A switch's hollow zinc shaft ends in a nose into which a 6 mm square door shaft slides. The door shaft has to be clamped at any depth, and the nose wall is too thin to hold a thread.
1. The nose is about 11.6 mm in diameter, with two flats 9.8 mm apart at the front end and slightly more behind.
2. A 3.4 mm clearance hole goes through one flat, 3.5 mm behind the front end.
3. An M3 x 5 set screw must press on the square shaft, whose face lies 3 mm from the axis, and must not stand proud.
4. An indicator hub starts 7 mm behind the front end. The nearest other part is 18.5 mm from the axis.
5. The clamped shaft must resist a 200 N pull.
6. The piece slips on from the front and must not turn on the nose.
7. 30,000 are needed a year, for a dry cabinet.

The thread needs a stronger material than the zinc nose and more depth than its wall, so a steel ring goes round the nose. It is turned from free-cutting bar, broached for the flats, cross drilled and tapped, then zinc plated.

The outside is 16.5 mm. The set screw ends 3 + 5 = 8 mm from the axis, and the ring's surface lies at 8.25 mm, so the screw stays just below it. The thread runs through a flat, where the wall is 8.25 - 5.1 = 3.15 mm: six pitches of M3.

The 11.9 mm bore has flats 10.2 mm apart. They stop the ring from turning and keep the thread over the nose's hole. At 7 mm long it fills the space in front of the hub, with the screw in its middle.

Tightened to about 0.7 N m, the screw presses with some 1,170 N. With friction of 0.15 on two faces, that holds about 350 N; to be tested.

The model, in build123d:

```python
"""Collar. The origin is on the axis in its middle, 3.5 mm behind the nose's front end; Z points forward, X out through the set screw."""

from build123d import *

COLLAR_D = 16.5
COLLAR_BORE = 11.9
COLLAR_FLATS = 10.2
COLLAR_L = 7
CUT, KEEP = Mode.SUBTRACT, Mode.INTERSECT


def rod(d, y, z, x0, x1, mode=Mode.ADD):
    """A pin or hole along X."""
    add(Solid.make_cylinder(d / 2, abs(x1 - x0), Plane((x0, y, z), z_dir=(x1 - x0, 0, 0))), mode=mode)


def keyed_bore(d, flats):
    """A bore with two flats, for the control shaft's nose."""
    with BuildSketch() as bore:
        Circle(d / 2)
        Rectangle(flats, d, mode=KEEP)
    return bore.face()


with BuildPart() as collar:
    Cylinder(COLLAR_D / 2, COLLAR_L)
    chamfer(collar.edges().sort_by(Axis.Z)[-1], 0.5)
    extrude(keyed_bore(COLLAR_BORE, COLLAR_FLATS), COLLAR_L, both=True, mode=CUT)
    rod(3, 0, 0, 0, COLLAR_D, CUT)  # M3 through a flat

result = collar.part
```
